Four insulated wires, each 2 mm thick, leave a warm motor through a notch in its 3 mm aluminium wall, and this part must hold them off the metal edge and keep workshop dust out. Measured from the flat steel face that closes the notch's open side, the wires' centre lies at 9 mm, where the notch ends in a half round 8 mm wide; toward the steel it widens by 3 degrees a side. Inside the wall there is a pocket 13.5 mm wide and 14 mm deep, with a circuit board's edge 4.3 mm in from the wall's outer face; the wires are threaded before the motor is closed, 20,000 times a year.

Soft EPDM stands the warmth and can be squeezed tight in a cast notch. The part is compression moulded, with a side pin for the wire hole.

Its neck follows the notch but is 8.5 mm wide, so each side is pressed in by 0.25 mm. A bead of 0.6 mm radius along the flat side is squashed by the steel face and closes the fourth edge.

A 13 mm wide flange, 2 mm thick, lies outside the wall, and a lip 12 mm wide and 1.3 mm thick inside. Together they trap the part without glue. Wall and lip add up to 4.3 mm, so the lip ends at the board's edge, which backs it up.

Four 2 mm wires in a square bundle measure 4.8 mm across. The 4.3 mm hole grips them, and its outer end flares to 5.3 mm so the wires start easily.

The hole alone does not keep dust out. Between the four wires a channel stays open, 2 x 1.414 - 2 = 0.8 mm across, where the rubber cannot reach, and smaller gaps can stay between wires and rubber. So neutral-cure silicone seals them from outside, once the motor is closed and the part can no longer shift: the wires are spread a little at the flared mouth, and the silicone is pressed in between and around them, at least 2 mm deep. It cures by about 2 mm a day, so the wires lie still until the next day.

The model, in FreeCAD:

```python
"""Grommet. Its outer flange bears on x = 0, its flat side lies against the stack at z = 0."""

from math import radians, tan
import FreeCAD as App
import Part
from FreeCAD import Vector

CORE_DRAFT = 3
NOTCH_W = 8
NOTCH_WALL = 3
LEAD_DEPTH = 9  # from the stack to the middle of the leads
GROMMET_W, GROMMET_T, GROMMET_R, GROMMET_CORNER = 13, 2, 0.6, 1
GROMMET_HOLE, GROMMET_MOUTH, GROMMET_FLARE = 4.3, 5.3, 60  # grips the four leads, which are 4.8 across; they go in at the flared mouth
GROMMET_LIP_W, GROMMET_LIP_L, GROMMET_LIP_T = 12, 13.5, 1.3
GROMMET_SQUEEZE, GROMMET_BEAD = 0.25, 0.6  # pressed in by the notch, and by the stack


def slope(angle):
    return tan(radians(angle))


def grommet_outline(width, flare=0):
    """A D that stands on the stack's face, seen from the leads' side."""
    r, top = width / 2, width / 2 + LEAD_DEPTH * slope(flare)
    left, right = Vector(0, -r, -LEAD_DEPTH), Vector(0, r, -LEAD_DEPTH)
    sides = Part.makePolygon([left, Vector(0, -top, 0), Vector(0, top, 0), right])
    arc = Part.Arc(right, Vector(0, 0, -LEAD_DEPTH - r), left).toShape()
    return Part.Face(Part.Wire(sides.Edges + [arc]))


flange = grommet_outline(GROMMET_W).extrude(Vector(GROMMET_T, 0, 0))
corners = [e for e in flange.Edges
           if abs(e.CenterOfMass.x - GROMMET_T / 2) < 0.01 and abs(e.CenterOfMass.z) < 0.01]
flange = flange.makeFillet(GROMMET_CORNER, corners)
rim = [e for e in flange.Edges if abs(e.CenterOfMass.x - GROMMET_T) < 0.01]
flange = flange.makeFillet(GROMMET_R, rim)

neck = grommet_outline(NOTCH_W + 2 * GROMMET_SQUEEZE, CORE_DRAFT).extrude(Vector(-NOTCH_WALL, 0, 0))

lip = Part.makeBox(GROMMET_LIP_T, GROMMET_LIP_W, GROMMET_LIP_L,
                   Vector(-NOTCH_WALL - GROMMET_LIP_T, -GROMMET_LIP_W / 2, -GROMMET_LIP_L))
corners = [e for e in lip.Edges
           if abs(e.CenterOfMass.x + NOTCH_WALL + GROMMET_LIP_T / 2) < 0.01
           and abs(e.CenterOfMass.z + GROMMET_LIP_L) < 0.01]
lip = lip.makeFillet(2, corners)

bead = Part.makeCylinder(GROMMET_BEAD, NOTCH_W, Vector(-NOTCH_WALL / 2, -NOTCH_W / 2, 0), Vector(0, 1, 0))

grommet = flange.multiFuse([neck, lip, bead]).removeSplitter()

# silicone, not drawn, fills the gaps between the leads from the flared mouth once the motor is closed
mouth_centre = Vector(GROMMET_T, 0, -LEAD_DEPTH)
hole = Part.makeCylinder(GROMMET_HOLE / 2, GROMMET_T + NOTCH_WALL + GROMMET_LIP_T + 1,
                         mouth_centre, Vector(-1, 0, 0))
mouth = Part.makeCone(GROMMET_MOUTH / 2, GROMMET_HOLE / 2,
                      (GROMMET_MOUTH - GROMMET_HOLE) / 2 / slope(GROMMET_FLARE / 2),
                      mouth_centre, Vector(-1, 0, 0))

result = grommet.cut(hole).cut(mouth)
Part.show(result)
```
